- A short pillar on a mower deck, with two duties. Two of them hold up a sheet belt guard; two others stand beside a pulley and keep a slack V-belt from jumping out.
- The deck is 4 mm thick and has a 9 mm hole for each pillar. The guard, 2 mm thick with 9 mm holes, has its underside 75 mm above the deck.
- The belt runs 54 to 72 mm above the deck. On the pulley its back is 66.7 mm from the pulley's axis; the pillar's axis stands at 79 mm.
- Round the same axis a ring, 140 mm across and 5 mm thick, is welded on the deck.
- The belt must run free, but may not climb out of its groove, in which it sits 11 mm deep.
- Light loads: the guard's weight, and slaps from the belt.
- 400 a year; wet grass and dust.

One shape can do both duties, since a post that reaches the guard is also tall enough to cover the belt. So all four are plain 16 mm round bar, 75 mm long.

The diameter sets the belt's gap: 79 - 8 - 66.7 = 4.3 mm. The belt runs free, yet can't lift the 11 mm that would free it from its groove. A round face also does the belt least harm when it touches.

At the deck, the posts beside the pulley clear the welded ring by only 79 - 8 - 70 = 1 mm. A weld bead there would hold the post off its seat, so the ring's weld must be left out for 30 mm beside each of these two posts.

Each end is tapped M8, with 16 mm of full thread. An M8 × 16 screw through the deck engages 12 mm, and one through the guard 14 mm. The bar leaves 4 mm of wall round the thread and a seat 3 mm wide round the 9 mm holes. With both ends alike, the post can't be fitted upside down; beside the pulley the upper thread stays empty.

Free-cutting steel suits a part that is only faced, drilled and tapped. It is zinc plated.

CAD program (OpenSCAD, mm):

```openscad
// Deck post.

$fn = 96;
eps = 0.01;

HOOD_T = 2;
RUN_OUT = 6;
DECK_TOP = 205;
BELT_GUARD_Z = 282;
DECK_POST_D = 16;
DECK_POST_TAP = 16;
DECK_POST_L = BELT_GUARD_Z - HOOD_T - DECK_TOP;

// A turned bar along the z axis, with both ends chamfered.
module turned_bar(d, l, chamfer) {
    rotate_extrude()
        polygon([
            [0, 0],
            [d / 2 - chamfer, 0],
            [d / 2, chamfer],
            [d / 2, l - chamfer],
            [d / 2 - chamfer, l],
            [0, l]
        ]);
}

// A tapped hole down from z = 0, with its drilled run-out and the drill's point.
module blind_thread(d, core, deep) {
    end = deep + RUN_OUT;
    rotate_extrude()
        polygon([
            [0, eps],
            [0, -end - 0.3 * core],
            [core / 2, -end],
            [core / 2, -deep],
            [d / 2, -deep],
            [d / 2, eps]
        ]);
}

difference() {
    turned_bar(DECK_POST_D, DECK_POST_L, 0.5);
    translate([0, 0, DECK_POST_L])
        blind_thread(8, 6.8, DECK_POST_TAP);
    mirror([0, 0, 1])
        blind_thread(8, 6.8, DECK_POST_TAP);
}
```
